Under the nose of a robot arm a ball spline nut sticks out. It needs a guard that a fitter can take off from below to grease the nut.

Datum: the arm's underside on the nut's axis; sizes go downward.
- The nut's fixed body is Ø48 and ends at 4 mm.
- Its turning part is Ø39 down to 4 mm, then Ø32 down to 31 mm.
- A Ø20 shaft runs through it. A Ø36 collar on the shaft rises until its top is at 34 mm.
- The arm has three M3 threads on Ø62, 17 mm deep.

The guard carries no load, but grease and press-shop dirt will reach it. It is visible. We need 500 a year.

With no load to carry, the guard can be plastic. Acetal stands up to grease and turns cleanly. At 500 a year I turn it from tube and save a mould.

It is 33.5 mm long, so it covers the nut's end at 31 mm and stops just above the collar's highest position. The bore is Ø48.2 over the fixed body and narrows to Ø38 at the mouth. That clears the turning part by 3 mm all round.

Outside, it steps from Ø75 at the arm to Ø49 and ends in a bevel to Ø41. The wide part holds three screw holes on Ø62. Their heads sit in pockets that open downward, so a key reaches them from below. There is 16 mm of acetal under each head, and an M3×25 screw leaves 9 mm for the thread in the arm.

The part in OpenSCAD (millimetres):

```openscad
// Nut cover. Screwed on from below, so that it comes off for greasing.

$fn = 192;
eps = 0.01;

CLEAR = 3.4;  // ISO 273 medium clearance hole, M3
COUNTERBORE = 6;  // M3
LEAD_IN = 0.5;  // chamfer on pilots, seats and shaft ends

NUT_BODY = 48;
CONE_POINTS_D = 62;
CONE_D = 75;
CONE_RIM = 16;
CONE_STEP_D = 49;
CONE_STEP = 26;
CONE_TIP_D = 41;
CONE_H = 33.5;
CONE_MOUTH = 38;

// Half section, as (radius, z)
NUT_COVER = [
    [CONE_MOUTH / 2, -CONE_H],
    [CONE_TIP_D / 2, -CONE_H],
    [CONE_STEP_D / 2, 3 - CONE_H],
    [CONE_STEP_D / 2, -CONE_STEP],
    [CONE_STEP_D / 2 + 2, -CONE_STEP],
    [(CONE_D - 3) / 2, -CONE_RIM - 3],
    [CONE_D / 2, -CONE_RIM],
    [CONE_D / 2, 0],
    [(NUT_BODY + 0.2) / 2 + LEAD_IN, 0],
    [(NUT_BODY + 0.2) / 2, -LEAD_IN],
    [(NUT_BODY + 0.2) / 2, -18],
    [CONE_MOUTH / 2, -24]
];

// Clearance hole with its head recess open to below
module screw_hole() {
    translate([0, 0, -CONE_STEP])
        cylinder(d = COUNTERBORE, h = CONE_STEP - CONE_RIM);
    translate([0, 0, -CONE_RIM - 1])
        cylinder(d = CLEAR, h = CONE_RIM + 1 + eps);
}

difference() {
    rotate_extrude()
        polygon(NUT_COVER);

    for (angle = [60, 180, 300])
        rotate([0, 0, angle])
            translate([CONE_POINTS_D / 2, 0, 0])
                screw_hole();
}
```
